A vibration test table stands on a steel box filled with concrete. This part is the underside of that box and ties the table to the lab floor. We build 25 a year.

- Box: its wall stands on top of this part, 895 mm square outside, 10 mm thick, and is joined by a 6 mm fillet weld all round.
- Concrete: poured through this part with the box upside down. Air must escape from the corners, and the concrete must not touch the floor.
- Floor: M16 cap screws into anchors, drilled to suit. Heads must not stand proud.
- Load: a reversing overturning moment of 7 kN·m.
- Mass: weight that stands still is welcome. Everything else weighs about 800 kg, and the crane limit is 1.3 t.
- Footprint: within 1.2 m square.
- Indoors, 10 to 45 °C, with occasional oil.

The plate has to be heavy, weldable and well anchored, so it is S235, 970 mm square and 50 mm thick. It weighs about 350 kg, which keeps the table under 1.2 t. At this thickness it is flame cut; the anchor holes are then machined.

The plate stands out 37.5 mm beyond the box. Twelve 17.5 mm holes lie in that ledge, 467 mm from the centre lines, four along each side counting the corners. The moment loads each screw on one side with 7,000 / 0.934 / 4 = 1.9 kN. Counterbores of 26 × 18 mm sink the 16 mm heads and leave 32 mm of steel under them. They end 6.5 mm from the box, just clear of the weld.

Concrete enters through a 200 mm hole in the middle. Four 80 mm holes near the corners let the air out. The pour stops 5 mm short of the underside, so the table rests on steel. The rear edge has two V notches.

The model, in OpenSCAD:

```openscad
// Floor plate.

$fn = 192;

eps = 0.01;

SIGNS = [1, -1];
CLEAR = 17.5;  // M16 clearance hole, ISO 273
M16_BORE = [26, 18];  // counterbore for an ISO 4762 head: diameter, depth
FLOOR = 970;
FLOOR_T = 50;
ANCHOR_OUT = 467;  // for M16 cap screws into floor anchors
ANCHOR_IN = 160;
NOTCH_X = 356;
NOTCH = 25;
FILL_D = 200;  // the concrete is poured and vented through the floor plate
AIR_D = 80;
AIR_AT = 370;

function grid(dx, dy, x = 0, y = 0) =
    [for (s = [[-1, -1], [1, -1], [1, 1], [-1, 1]]) [x + s[0] * dx / 2, y + s[1] * dy / 2]];

function four_sides(us, out) =
    [for (u = us) each [[u, -out], [out, u], [-u, out], [-out, -u]]];

ANCHORS = four_sides([-ANCHOR_IN, ANCHOR_IN, ANCHOR_OUT], ANCHOR_OUT);
drilled = true;

module outline() {
    difference() {
        square(FLOOR, center = true);
        circle(d = FILL_D);
        for (p = grid(2 * AIR_AT, 2 * AIR_AT))
            translate(p) circle(d = AIR_D);
        for (s = SIGNS)
            translate([s * NOTCH_X, FLOOR / 2]) circle(NOTCH, $fn = 4);
    }
}

// Counterbored hole, down from z = 0
module anchor_hole() {
    translate([0, 0, -FLOOR_T - eps])
        cylinder(d = CLEAR, h = FLOOR_T + 2 * eps);
    translate([0, 0, -M16_BORE[1]])
        cylinder(d = M16_BORE[0], h = M16_BORE[1] + eps);
}

module plate() {
    difference() {
        linear_extrude(FLOOR_T) outline();
        if (drilled)
            for (p = ANCHORS)
                translate([p[0], p[1], FLOOR_T]) anchor_hole();
    }
}

plate();
```
